- Connects a spinning mop disc to its drive under a floor robot. The owner pulls it off by hand, disc and all.
- Datum: spindle axis; z = 0 on the floor.
- Drive: a hexagon socket with its mouth at z = 26, 6.3 mm across flats there and 6.05 mm at its end. A magnet 5 mm across closes it at z = 38.6 and must hold the stem.
- Disc: a hub from z = 8.7 to 16 with a hexagon hole, 6.25 mm at the top and 6.1 mm below. It must slide 2 mm up and 2 mm down from there, and not come off.
- Spring: 9 mm outside, 7.8 mm inside, stands on the hub and is 8 mm long in the middle position. It presses the disc down with 3.5 N.
- Above z = 20, stay within 15 mm diameter.
- Torque 0.15 N m, 0.4 N m at worst, 190 rpm.
- Water, cleaner and grit.
- 120,000 a year.

The stem has to pass torque twice and let the disc slide, all in dirty water. Acetal doesn't swell or rust and slides well on the disc, so both hexagons can be moulded to size.

Each hexagon is 5.95 mm across flats at its thick end and tapers away from the middle. That leaves about 0.35 mm in the socket and in the hub, enough for grit. At 0.4 N m the thin end, with its 2.3 mm screw hole, sees about 11 MPa.

Between them a collar 11 mm across, with its underside at z = 24, backs the spring. A round neck of about 7.4 mm keeps the spring centred. The neck's lower edge at z = 18 stops the hub after 2 mm upward. The stem ends at z = 6.7, where a washer and screw stop it 2 mm downward.

A magnet doesn't hold plastic, so a steel screw goes into the upper end too. The stem stops at z = 36.2, and the screw's head touches the magnet.

CAD program (build123d, mm):

```python
"""Mop stem. The disc slides on its lower hexagon, between the shoulder and a washer."""

import math
from build123d import *

DRAFT = 0.55
PILOT = 2.3
SPINDLE_END = -23
SOCKET_END = -7.4
STEM_TOP = SOCKET_END - 3 - 2.41  # under the magnet and the screw's head
MOP_Z = 49
MOP_FLOAT = 2
HUB_Z = (8.7, 16)
COLLAR_Z = 24


def polar(radius, angle, centre=(0, 0)):
    return centre[0] + radius * math.cos(math.radians(angle)), centre[1] + radius * math.sin(math.radians(angle))


def outline(*corners):
    """Through corners (x, y) or (x, y, radius)."""
    face = Face(Wire.make_polygon([c[:2] for c in corners]))
    for x, y, *radius in corners:
        if radius and radius[0]:
            face = face.fillet_2d(radius[0], [face.vertices().sort_by_distance((x, y, 0))[0]])
    return face


def disc(d, at=(0, 0)):
    return Pos(*at[:2]) * Face(Wire.make_circle(d / 2))


def hexagon(flats):
    return outline(*(polar(flats / math.sqrt(3), 60 * k) for k in range(6)))


def drafted(face, z0, z1, draft=DRAFT, on=Plane.XY):
    """The outline at z0, narrowing toward z1."""
    way = math.copysign(1, z1 - z0)
    solid = Solid.extrude(Pos(0, 0, z0) * face.face(), (0, 0, z1 - z0))
    if draft:
        sides = [f for f in solid.faces() if abs(f.normal_at().Z) < 0.5]
        solid = solid.draft(sides, Plane((0, 0, z0), z_dir=(0, 0, way)), draft)
    return on.location * solid


def pad(faces, z0, z1, draft=DRAFT, on=Plane.XY, mode=Mode.ADD):
    add([drafted(f, z0, z1, draft, on) for f in (faces if isinstance(faces, list) else [faces])], mode=mode)


def pocket(faces, z0, z1, draft=DRAFT, on=Plane.XY):
    pad(faces, z0, z1, draft, on, Mode.SUBTRACT)


def bore(faces, z0, z1, on=Plane.XY):
    pad(faces, z0, z1, 0, on, Mode.SUBTRACT)


def spun(section, at=(0, 0), on=Plane.XY):
    """A section of corners (r, z) about an upright axis."""
    return on.location * Pos(*at[:2]) * Solid.revolve(Plane.XZ * outline(*section), 360, Axis.Z)


def turned(section, places=((0, 0),), on=Plane.XY, mode=Mode.ADD):
    add([spun(section, at, on) for at in places], mode=mode)


def hex_stem(z):
    """Plugs into a worm wheel whose teeth lie at z; a screw in its tip is drawn by the magnet there."""
    top = z + STEM_TOP
    pad(hexagon(5.95), z + SPINDLE_END - 0.5, top)
    bore(disc(PILOT), top - 8.6, top + 1)


top, shoulder, foot = MOP_Z + SPINDLE_END - 0.2, HUB_Z[1] + MOP_FLOAT, HUB_Z[0] - MOP_FLOAT
with BuildPart() as part:
    turned([(0, shoulder), (3.65, shoulder), (3.75, COLLAR_Z), (5.5, COLLAR_Z), (5.5, top), (0, top)])
    pad(hexagon(5.95), shoulder + 0.3, foot)
    hex_stem(MOP_Z)
    pocket(disc(PILOT - 0.1), MOP_Z + STEM_TOP - 8, COLLAR_Z - 2, 1)
    turned([(0, foot), (PILOT / 2, foot), (PILOT / 2, foot + 8), (1, COLLAR_Z - 3.5), (0, COLLAR_Z - 3.5)], mode=Mode.SUBTRACT)

result = part.part
```
